A pool cleaner's rubber valve sits in a round mouth, and its flange must stay on its seat until the owner wants it out. Measure from the flange's lower face, down toward the opening.

- The mouth's bore is 56 mm at the flange and 56.5 mm at 19 mm down.
- Two opposite windows in its wall, 11 mm wide, run from 13 to 19 mm down.
- The mouth is cut off at 45°: its wall ends 36 mm down at the windows, and reaches furthest down on the pull tab's side. A foot pad with a 72 mm hole sits round the opening and comes off for service.
- The valve's bore is 28 mm. Keep it centred and lead 6 m³/h of water with leaves into it.
- A pull tab hangs from the flange, 21.5 mm off the axis and a quarter turn from the windows. It is 9 mm wide, with a 5 mm bulb.
- Suction holds the flange up while the pump runs; with it off, carry under 2 N.
- Finger and thumb must free the part, without tools, season after season in chlorinated water.
- 30,000 a year.

The part must flex at every service, so I mould it in acetal, with slides for the catches. How long acetal lasts in chlorinated water needs a test.

A plate 2.5 mm thick covers the flange. A short nozzle, 28 mm outside, enters the rubber and centres it; a funnel leads the water into its 25.2 mm bore.

Two arms, 10 mm wide, run down the mouth's wall to barbs that stand 0.9 mm into the windows. The barbs pass the windows' lower edge by 0.5 mm, so that they surely snap. Bending an arm by 0.9 mm over 16 mm strains it by 1.5 x 1.7 x 0.9 / 16², or 0.9%.

Below the barbs the arms crank inward to tails 18 mm from the axis. That leaves 10 mm behind each for a fingertip. A notch 11 mm wide lets the pull tab through.

The part in build123d (millimetres):

```python
"""Inlet plate. Holds the flange of the diaphragm, the rubber valve, on its seat. With the foot pad off, finger and thumb pinch its two tails
and draw it out. z points up into the valve, from the lower edge of the plate's rim; the flange's lower face is at z = 2.5.
Names that end in _AT are heights along the mouth's axis, on which that face is at 33."""

import math
from build123d import *

PLAY = 0.3
DRAFT = 0.6
CHAMFER = 0.5
MOUTH_R = 28
SEAT_AT = 36
WINDOW_AT = 14
INLET_T, INLET_CROWN, NOZZLE_L, NOZZLE_WALL = 2.5, 0.6, 6, 1.4
CATCH_W, CATCH_T, CATCH_BARB, CATCH_OVER = 10, 1.6, 0.9, 0.5  # the barbs pass their windows' edge by CATCH_OVER
PINCH_X, PINCH_L = 18, 23  # the catches' tails stand 10 mm clear of the mouth's wall, and spring back when pinched right together
DIAPHRAGM_BORE_R = 14
DIAPHRAGM_FLANGE_T = 3
TAB_Y = 21.5
TAB_W = 9
TAB_BULB_R = 2.5
DIAPHRAGM_AT = SEAT_AT - DIAPHRAGM_FLANGE_T
INLET_AT = DIAPHRAGM_AT - INLET_T
CATCH_Z = WINDOW_AT + CATCH_OVER - INLET_AT


def slope(degrees):
    return math.tan(math.radians(degrees))


def profile(*corners):
    """A section of (radius, height) corners, to be revolved about z."""
    with BuildSketch(Plane.XZ) as section:
        with BuildLine():
            Polyline(*corners, close=True)
        make_face()
    return section.sketch


def mouth_radius(at):
    return MOUTH_R + (SEAT_AT - at) * slope(DRAFT)


rim, bore, wall = MOUTH_R - 0.2, DIAPHRAGM_BORE_R - NOZZLE_WALL, mouth_radius(WINDOW_AT)
barb, inside, heel = wall + CATCH_BARB, MOUTH_R - PLAY - CATCH_T, CATCH_Z - 1.2
knee, end = heel - (wall - PINCH_X), CATCH_Z - PINCH_L
with BuildPart() as plate:
    arm = profile((barb + 1, 1), (barb + 1, heel + (barb + 1 - wall)), (PINCH_X, knee), (PINCH_X, end + 2), (PINCH_X + 0.8, end + 1),
                  (PINCH_X + 0.8, end), (PINCH_X - CATCH_T, end), (PINCH_X - CATCH_T, knee + 0.7), (inside, heel + 0.2), (inside, -1),
                  (inside - 1, 0), (inside - 1, 1))
    extrude(arm, amount=CATCH_W / 2, both=True, taper=DRAFT)
    mirror(about=Plane.YZ)
    # the arms' backs follow the mouth's wall and close their windows; behind each barb they rest on the wall
    revolve(profile((0, 2), (rim, 2), (rim, 0), (rim + 0.1, CATCH_Z + 4.5), (barb, CATCH_Z + 1), (barb, CATCH_Z), (wall, CATCH_Z),
                    (wall, end - 1), (0, end - 1)), Axis.Z, mode=Mode.INTERSECT)
    revolve(profile((bore + 2, -INLET_CROWN), (rim, 0), (rim, INLET_T - CHAMFER), (rim - CHAMFER, INLET_T), (DIAPHRAGM_BORE_R, INLET_T),
                    (DIAPHRAGM_BORE_R - 0.4, INLET_T + NOZZLE_L), (bore - 0.1, INLET_T + NOZZLE_L), (bore, 2)), Axis.Z)
    with Locations((0, TAB_BULB_R + CHAMFER - TAB_Y)):  # notch for the diaphragm's pull tab
        Box(TAB_W + 2, MOUTH_R, 3 * INLET_T, align=(Align.CENTER, Align.MAX, Align.CENTER), mode=Mode.SUBTRACT)

result = plate.part
```
